- Keeps splashing water out of the hole where a motor's encoder cable enters its cover.
- It lies between a flat seat on the cover and the flat foot of a cable elbow. Solid stand-offs under the elbow fix the gap at 1.15 mm.
- Datum: axis of the hole, 6 mm across. A bush on the elbow, 5.8 across, passes through it.
- The foot is round, 11.2 across.
- Two stand-offs, 4.3 across, stand opposite each other 7.6 from the axis.
- 110 °C for years; must not take a set that opens the joint.
- 20,000 a year, laid in by hand.

With the gap fixed, thickness sets the squeeze. A 1.5 mm sheet closed to 1.15 is compressed by 23%, whatever the screws' torque.

The outline follows the foot, 11.2 mm across, with a 6 mm hole for the bush. The stand-offs would just catch its edge, so two shallow bites of 2.35 mm radius keep 0.2 mm clear of them. The sealing band is 2.6 mm wide, and still about 2.25 at the bites.

Silicone keeps its spring at 110 °C. A flat ring with no steps is cut from sheet on a steel-rule die, which costs far less than a mould.

The part in build123d (millimetres):

```python
"""Elbow gasket."""

import math
from build123d import *

GASKET_T = 1.5
STANDOFF_R = 2.15  # under each screw ear of the elbow: takes the screw's load and sets the gasket's squeeze
ELBOW_BORE = 6
ELBOW_SCREW_R = 7.6
ELBOW_SCREW_ANGLE = 70
ELBOW_FOOT_R = 5.6


def polar(radius, angle):
    return radius * math.cos(math.radians(angle)), radius * math.sin(math.radians(angle))


ELBOW_SCREWS = [polar(r, ELBOW_SCREW_ANGLE) for r in (-ELBOW_SCREW_R, ELBOW_SCREW_R)]


def elbow_gasket_outline():
    with BuildSketch() as outline:
        Circle(ELBOW_FOOT_R)
        Circle(ELBOW_BORE / 2, mode=Mode.SUBTRACT)
        with Locations(*ELBOW_SCREWS):
            Circle(STANDOFF_R + 0.2, mode=Mode.SUBTRACT)
    return outline.sketch


with BuildPart() as gasket:
    extrude(elbow_gasket_outline(), amount=GASKET_T)

result = gasket.part
```
